A hand lever in a wooden kit needs something to run against at the end of its travel.

- Datum: the lever's pivot axis and the top of the 3 mm deck below it.
- Deck slot for the stop: 3.6 mm fore and aft by 3 mm, centred 2.5 mm outboard and 7.8 mm aft of the axis. It is reached from below.
- Lever: 4 mm wide, from 0.2 to 3.2 mm above the deck. It arrives from the front and stops pointing 40° aft of straight outboard.
- Under the deck, a spindle head turns with the lever and sweeps a radius of 5.2 mm about the axis.
- Another plate lies 6.5 mm above the deck.

A rough shove of 10 N at the knob becomes about 23 N here. No glue, fitted by hand, 10,000 a year.

The stop is a small headed pin, laser-cut from 3 mm birch plywood and pushed up through the deck. Its shank is 3.68 mm wide, which grips the 3.6 mm slot. It is 6.2 mm long: 3 mm in the deck and 3.2 mm above, so the lever meets it over nearly its full thickness.

The lever's force acts about 1.7 mm above the deck and bends the shank with 23 × 1.7 = 39 N mm. Counting both directions of the slanting push, that is about 9 MPa, which plywood takes with the grain along the shank.

A 2 mm high head sets the depth and keeps the pin from going through. It overhangs by 2.2 mm on the aft side only. The front side is flush, and passes the turning spindle head by about 0.8 mm. An equal overhang there would hit it.

The part in build123d (millimetres):

```python
"""Lever stop, drawn upside down: the deck's underside is y = 0 and the slot's centre x = 0; the shank points to -y, which is up in the kit, and +x is aft."""

from math import atan2, cos, degrees, hypot, radians, sin
from build123d import *

T = 3
GRIP = 0.08  # a tab is so much wider than its mortise
GAP = 0.2  # between faces that pass each other
LEAD_IN = 0.4
SPLIT = 0.2  # the slit that lets a tab spring
PIN = 3.6
TAB = 4.2
SHOULDER = 2.8


def polar(radius, angle, centre=(0, 0)):
    return centre[0] + radius * cos(radians(angle)), centre[1] + radius * sin(radians(angle))


def turned(point, angle, centre=(0, 0)):
    return polar(hypot(*point), degrees(atan2(point[1], point[0])) + angle, centre)


class Span(BaseSketchObject):
    """A rectangle between two x and two y, with corners of a radius."""

    def __init__(self, x0, x1, y0, y1, radius=0, mode=Mode.ADD):
        face = Face(Wire.make_polygon([(x0, y0), (x1, y0), (x1, y1), (x0, y1)]))
        super().__init__(face.fillet_2d(radius, face.vertices()) if radius else face, mode=mode)


class Outline(BaseSketchObject):
    """A polygon of (x, y) and (x, y, corner radius); twin "x" or "y" adds its mirror image in that coordinate."""

    def __init__(self, *corners, twin=None, mode=Mode.ADD):
        if twin:
            corners += tuple((-x, y, *r) if twin == "x" else (x, -y, *r) for x, y, *r in reversed(corners))
        face = Face(Wire.make_polygon([corner[:2] for corner in corners]))
        for x, y, *radius in corners:
            if radius:
                face = face.fillet_2d(radius[0], [face.vertices().sort_by_distance((x, y, 0))[0]])
        super().__init__(face, mode=mode)


class Tab(BaseSketchObject):
    """A tight tab with a lead-in, from its root toward the angle way; those of middling width are always split."""

    def __init__(self, x, y, way, width=TAB, length=T, grip=GRIP, split=False):
        half = (width + grip) / 2
        side = [(-LEAD_IN, half), (length - LEAD_IN, half), (length, half - LEAD_IN / 2)]
        if split or TAB <= width < 2 * T and grip > 0:
            side += [(length, SPLIT / 2), (length - T + LEAD_IN, SPLIT / 2)]
        corners = side + [(a, -b) for a, b in reversed(side)]
        super().__init__(Face(Wire.make_polygon([turned(corner, way, (x, y)) for corner in corners])))


head = (-(PIN + GRIP) / 2, 4)
shank = PIN
length = 2 * T + GAP
rise = 2
step = 0

with BuildPart() as pin:
    with BuildSketch():
        Outline((head[0], 0), (head[1], 0), (head[1], rise, 0.8), (head[0], rise, 0.8))
        Tab(0, 0, -90, shank, length)
        if step:
            Span(-SHOULDER, SHOULDER, -step, 0)
    extrude(amount=T / 2, both=True)

result = pin.part
```
